A sliding sleeve on a fire nozzle is pushed and pulled by a rod that runs parallel to it, and this part links the two with up to 800 N in either direction. It stands on a flat, 23 mm wide, on the aluminium sleeve; from that flat the rod's axis is 51 mm away, and the rod ends in an eye 8 mm thick with a 13 mm hole. The eye must be free to shift 2 mm toward or away from the sleeve, as the rod may not run quite parallel. An M8 × 70 screw with a 21 mm washer, 4 mm thick, goes down through the part into 9 mm of thread in the sleeve; 300 a year, outdoors.

The rod pulls 51 mm above the flat, which makes 41 N m at the foot. A 22 mm foot nearly fills the flat's width and gives the screw a base to clamp against. To keep it from tipping the screw needs at least 3.9 kN, and to keep it from sliding on the flat 5.3 kN, at a friction of 0.15. A stainless M8 tightened to 12 kN gives twice that. Bending at the foot is about 46 MPa, so 6061-T6 is ample and adds little weight to the moving sleeve.

Above the foot the post tapers to 18 mm and ends in a shoulder at 45 mm. From there a 12.7 mm spigot, 12 mm long, carries the eye. It is 4 mm longer than the eye is thick, which gives the 2 mm of float each way, and 0.3 mm of play lets the eye tilt slightly. The washer on the spigot's end keeps the eye on.

The total length of 57 mm, with the washer, leaves the screw 9 mm of thread. Bored 8.2 mm through, it is turned in one piece.

The part in CadQuery (millimetres):

```python
"""Post."""

import cadquery as cq

ROD_X = 95
POST_FOOT_X = 44
POST_FOOT_D = 22
POST_D = 18
ROD_EYE_T = 8
EYE_D, EYE_PLAY, EYE_FLOAT = 13, 0.3, 2  # the eye floats on the post's spigot, so the rod may lean by a degree


def half_section(outline):
    return cq.Workplane("XZ").polyline([(d / 2, z) for d, z in outline]).close()


POST_SHOULDER, POST_L = [ROD_X - POST_FOOT_X + side * (ROD_EYE_T / 2 + EYE_FLOAT) for side in (-1, 1)]
POST_SPIGOT_D = EYE_D - EYE_PLAY
POST_OUTLINE = [(POST_FOOT_D - 1, 0), (POST_FOOT_D, 0.5), (POST_FOOT_D, 8), (POST_D, 20), (POST_D, POST_SHOULDER - 0.5), (POST_D - 1, POST_SHOULDER),
                (POST_SPIGOT_D, POST_SHOULDER), (POST_SPIGOT_D, POST_L - 0.3), (POST_SPIGOT_D - 0.6, POST_L)]
POST_BORE = 8.2

post = half_section([*POST_OUTLINE, (POST_BORE, POST_L), (POST_BORE, 0)]).revolve(360, (0, 0, 0), (0, 1, 0))

result = post
```
